- Turns the insulating shaft of a three-pole, hand-worked knife switch when a flat push rod moves.
- Datum: the shaft's axis. The shaft is of glass-epoxy laminate and ends in a tenon 20 mm in diameter with two flats 14 mm apart, about 4.5 mm long, and an M6 screw with an 18 mm washer closes it.
- The flats lie parallel to the switch blades. The rod's pin, 6 mm in diameter, sits 45 mm from the axis, on a line 33° from the blades.
- Room along the shaft: 6.6 mm, between the switch base's bearing ear and the rod.
- Load: 250 N at the end of a 162 mm hand lever with a 25 mm throw gives 1620 N in the rod at mid-stroke. Forcing a welded contact near the closed end can give several times that.
- Indoors behind doors, −40 to +50 °C, damp. 600 a year.

With only 6.6 mm of room between ear and rod, the crank's arm has to be a flat plate. It is laser-cut from 4.76 mm S235 and tumbled. A hub, laser-cut from 15 mm S235, is welded to its outer face, and the whole is then zinc plated.

The outline is a slot shape 34 mm wide, with round ends about the two centres 45 mm apart. The shaft hole copies the tenon with 0.15 mm of play and is turned so that its flats lie 33° from the crank's centre line. The flats carry the torque, and the screw only holds the crank on.

The arm's weakest section, with the hub left out of the sum, runs through the shaft hole, where about 17 mm of metal is left. The moment is 1620 N × 45 mm = 73 N·m, and the section modulus about 730 mm³, so the stress is 100 MPa against a yield of 235. Forcing a welded contact could still bend it.

With the arm alone, the flats would be too short for this moment. Each would bear on half its length, 7.1 × 4.5 mm, and the two forces act 7.1 mm apart: 10.2 kN on 32 mm², or 320 MPa even if evenly spread. The steel yields at 235, and the laminate crushes edgewise at about 240. The crank could slip on the shaft, and the lever then stand at off with the blades still closed. So the crank has a steel hub 28 mm in diameter and 15 mm long, with the same hole, welded to its outer face with a 3 mm fillet. Both holes are laser-cut slightly small, and after welding one broach brings them to size together. The hub works only on a longer tenon, so the shaft's designer is asked for one of 19.5 mm. That would bring the pressure down to 73 MPa. On the present one the screw's washer would stop on the hub, 15 mm short of the tenon, so no crank is made until the longer one is agreed. The rod's edge stays 23 mm or more from the shaft's axis, so it clears the hub. One switch in three has its crank at the other end of the shaft, so 200 of the 600 cranks a year have the hub on the opposite face. The program draws the other 400, and its HUB_SIDE turns the hub over.

The hub doesn't help the tenon against its own twist. That is about 90 MPa of shear, and such laminate can split along its layers at 30 to 60. To come down to 30 MPa, a laminate shaft with flats in the same proportion would have to be about 29 mm thick, and the blades that it passes through are only 30 mm wide. So the shaft's designer is also asked for a stronger material in the same section, good for well over 90 MPa in shear, and for a proof test at 73 N·m. Until the shaft has passed it, the tenon could split, and the lever then stand at off with the blades still closed.

The pin's eye is drilled to 6.2 mm. Its bearing pressure is 1620 / (6 × 4.76) = 57 MPa.

The part in CadQuery (millimetres):

```python
"""LV crank. Its eye and hub take the tenon of the shaft."""

import cadquery as cq

PLATE = 4.76
SHAFT_D = 20
SHAFT_TENON = 14
LV_CRANK, LV_CRANK_ANGLE, LV_EYE = 45, 33, 6.2
HUB_D, HUB_LONG = 28, 15
HUB_SIDE = 1  # the outer face; -1 for the switch with its crank at the other end


def link(long, wide, t, eyes):
    """A flat link on z = 0 along x, with round ends about its two eyes."""
    part = cq.Workplane("XY").center(long / 2, 0).slot2D(long + wide, wide).extrude(t)
    for x, d in zip((0, long), eyes):
        part = part.cut(cq.Workplane("XY").center(x, 0).circle(d / 2).extrude(t))
    return part


def shaft_section(long, flats, play=0.0):
    """Round bar with two flats, by which the crank turns the shaft; a hole for it has play."""
    return (
        cq.Workplane("XY")
        .circle((SHAFT_D + play) / 2)
        .extrude(long / 2, both=True)
        .intersect(cq.Workplane("XY").box(flats + play, 2 * SHAFT_D, long))
    )


# Welded on with a 3 mm fillet, which is left out
hub = (
    cq.Workplane("XY", origin=(0, 0, HUB_SIDE * PLATE / 2))
    .circle(HUB_D / 2)
    .extrude(HUB_SIDE * HUB_LONG)
)

tenon = shaft_section(2 * (PLATE + HUB_LONG), SHAFT_TENON, 0.15).rotate(
    (0, 0, 0), (0, 0, 1), LV_CRANK_ANGLE - 90
)

result = (
    link(LV_CRANK, 34, PLATE, (LV_EYE, LV_EYE))
    .translate((0, 0, -PLATE / 2))
    .union(hub)
    .cut(tenon)
)
```
